This closes the open back of a control box and carries the machine's air valves outside and a circuit board inside. The box is 82 mm wide with rims out to ±57, 162 high and 76 deep from rim to front. Its walls stop 0.4 short of that height and its rims 2.4. From its centreline (plus is to the right, seen from inside the box) and underside, in mm: box screws M4 at ±51, heights 12 and 102; board standoffs at ±32, heights 43 and 151; M4 valve screws at (±34, 109), (-25, 35 and 61) and (-34, 129 and 143). Cable glands M12, M16 and M12 sit at 28, 5 and -18, height 16, and an earth stud at (30, 33). Ten leads enter from above through a 32 mm membrane plate, 35 mm in front of the rims. The valves weigh 0.8 kg. Oil mist and dust settle from above. Yearly need: 400.

The box has no top of its own, so one folded sheet can be both its back and its roof. A separate roof would add a seam just where oil settles. I laser-cut DC01, 2 mm thick, and fold the top forward at an inner radius of 2.

The roof is 86 mm deep. It overhangs the box's front by 8 mm and its side walls by 16, so drips fall clear of the seams on top of the walls. It ends flush with the rims, so oil can still run down the edge of the joint between rims and back, and would have to creep 16 mm inward to reach the box. The 32 mm membrane hole is in this roof.

The valves are screwed on from outside with the box shut, so their six M4 threads are clinch nuts in 5.4 mm holes. Standoffs are pressed into 4.2 mm holes and the earth stud into 4 mm. All holes in the back are cut flat before the fold. The panel is powder coated, with the earth point and clinch holes masked.

CAD program (build123d, mm):

```python
"""Valve panel.

x runs from the box's centreline, to the right as seen from inside the box. y runs up, and the box's underside is at y = -274.
z = 0 is the panel's outside face, and z runs forward into the box.
"""

import math
from typing import NamedTuple
from build123d import *

NY = (0, -1, 0)
CLEARANCE = {3: 3.4, 4: 4.5, 5: 5.5, 6: 6.6, 8: 9, 10: 11, 12: 13.5}  # ISO 273
DRILL_POINT = 140


class Hole(NamedTuple):
    """A hole from its mouth at, along way. kind: drill, flat, ream, bore or tap. sink: a counterbore's diameter and depth."""
    at: tuple
    way: tuple
    d: float
    depth: float
    kind: str = "drill"
    through: bool = False
    sink: tuple = (0, 0)
    pitch: float = 0
    core: float = 0
    drilled: float = 0
    lead: float = 0
    point: float = DRILL_POINT


def plain(at, way, d, depth, through=True, sink=(0, 0)):
    return Hole(at, way, d, depth, "drill", through, sink)


def corners(a, b):
    return [(a, b), (-a, b), (-a, -b), (a, -b)]


BACK_Y = 115
BOX_SCREWS = [(x, z) for x in (-51, 51) for z in (-262, -172)]
BOX_T = 1
BOX_FLANGE = 57
BOX_FRONT = 40
BOX_FOOT = -274
BOX_TOP = -112
LID_T = 2
LID_Y = BACK_Y + BOX_T + LID_T
HOOD_R = 2
HOOD_L = LID_Y - BOX_FRONT + 8
ENTRY_Y = 81
ENTRY_D = 32
BOARD_Z = -177
BOARD_SCREWS = corners(32, 54)
GLANDS_X = (28, 5, -18)
GLANDS_M = (12, 16, 12)
GLANDS_Z = -258
EARTH_AT = (30, -241)
MANIFOLD_X = 0
MANIFOLD_Z = -165
MANIFOLD_SCREWS = [(MANIFOLD_X + s * 34, MANIFOLD_Z) for s in (-1, 1)]
INLET_X = -46
INLET_Z = -226
INLET_SCREWS = [(INLET_X + 21, INLET_Z + s * 13) for s in (-1, 1)]
LOCK_VALVE_X = -46
LOCK_VALVE_Z = -138
LOCK_VALVE_SCREWS = [(LOCK_VALVE_X + 12, LOCK_VALVE_Z + s * 7) for s in (-1, 1)]
PANEL_NUTS = MANIFOLD_SCREWS + INLET_SCREWS + LOCK_VALVE_SCREWS
STUD_D = 4
STANDOFF_D = 4.2


def on(at, normal, x=None):
    return Location(Plane(origin=at, z_dir=normal, x_dir=x))


def hole_profile(h):
    """Radius and depth of each step of a hole."""
    r, mouth = h.d / 2, 0.2 * (h.kind != "tap" or h.through)
    steps = [(h.sink[0] / 2, -mouth), (h.sink[0] / 2, h.sink[1]), (r, h.sink[1])] if h.sink[0] else [(r + h.lead, -mouth), (r + h.lead, 0), (r, h.lead)] if h.lead else [(r, -mouth)]
    steps.append((r, h.depth))
    if h.kind == "tap" and not h.through:
        steps += [(h.core / 2, h.depth), (h.core / 2, h.drilled)]
    r, end = steps[-1]
    point = 0 if h.through or h.kind in ("flat", "bore") else r / math.tan(math.radians(h.point / 2))
    return [(0, -mouth), *steps, (0, end + point)]


def turned(profile, mode=Mode.ADD, at=Location()):
    """Revolves points (radius, z) about the z of at."""
    plane = Plane(at)
    with BuildSketch(Plane(plane.origin, x_dir=plane.x_dir, z_dir=-plane.y_dir)) as section:
        Polygon(*profile, align=None)
    revolve(section.sketch, Axis(plane.origin, plane.z_dir), mode=mode)


def drill(*holes):
    for h in holes:
        turned(hole_profile(h), Mode.SUBTRACT, on(h.at, h.way))


def rounded(points, plane=Plane.XY):
    """A sketch through corners (u, v, radius)."""
    with BuildSketch(plane) as outline:
        Polygon(*[p[:2] for p in points], align=None)
        for u, v, r in points:
            if r:
                fillet(outline.vertices().sort_by_distance((u, v, 0))[0], r)
    return outline.sketch


def folded(points, t, r, plane):
    """The edge of a sheet whose middle runs through points, bent at an inner radius r."""
    with BuildSketch(plane) as edge:
        with BuildLine():
            FilletPolyline(*points, radius=r + t / 2)
        trace(line_width=t)
    return edge.sketch


def edges_at(part, axis, value):
    return part.edges().filter_by(lambda e: all(abs(tuple(e @ t)[axis] - value) < 1e-3 for t in (0, 0.5, 1)))


HOOD_ROOT = BOX_TOP - HOOD_R
ENTRY_HOLE = plain((0, BOX_TOP + LID_T, LID_Y - ENTRY_Y), NY, ENTRY_D, LID_T)


def lid_outline(top, top_r=0):
    with BuildSketch() as outline:
        add(rounded([(-BOX_FLANGE, BOX_FOOT, 3), (BOX_FLANGE, BOX_FOOT, 3), (BOX_FLANGE, top, top_r), (-BOX_FLANGE, top, top_r)]))
        board, glands = [(x, BOARD_Z + z) for x, z in BOARD_SCREWS], [([(x, GLANDS_Z)], m + 0.4) for x, m in zip(GLANDS_X, GLANDS_M)]
        for spots, d in ((BOX_SCREWS, CLEARANCE[4]), (board, STANDOFF_D), (PANEL_NUTS, 5.4), ([EARTH_AT], STUD_D), *glands):
            with Locations(*spots):
                Circle(d / 2, mode=Mode.SUBTRACT)
    return outline.sketch


with BuildPart() as lid:
    extrude(lid_outline(HOOD_ROOT), LID_T)
    hood = [(HOOD_ROOT - 1, LID_T / 2), (BOX_TOP + LID_T / 2, LID_T / 2), (BOX_TOP + LID_T / 2, HOOD_L)]
    extrude(folded(hood, LID_T, HOOD_R, Plane.YZ), BOX_FLANGE, both=True)
    fillet(edges_at(lid.part, 2, HOOD_L).filter_by(Axis.Y), 3)
    drill(ENTRY_HOLE)

result = lid.part
```
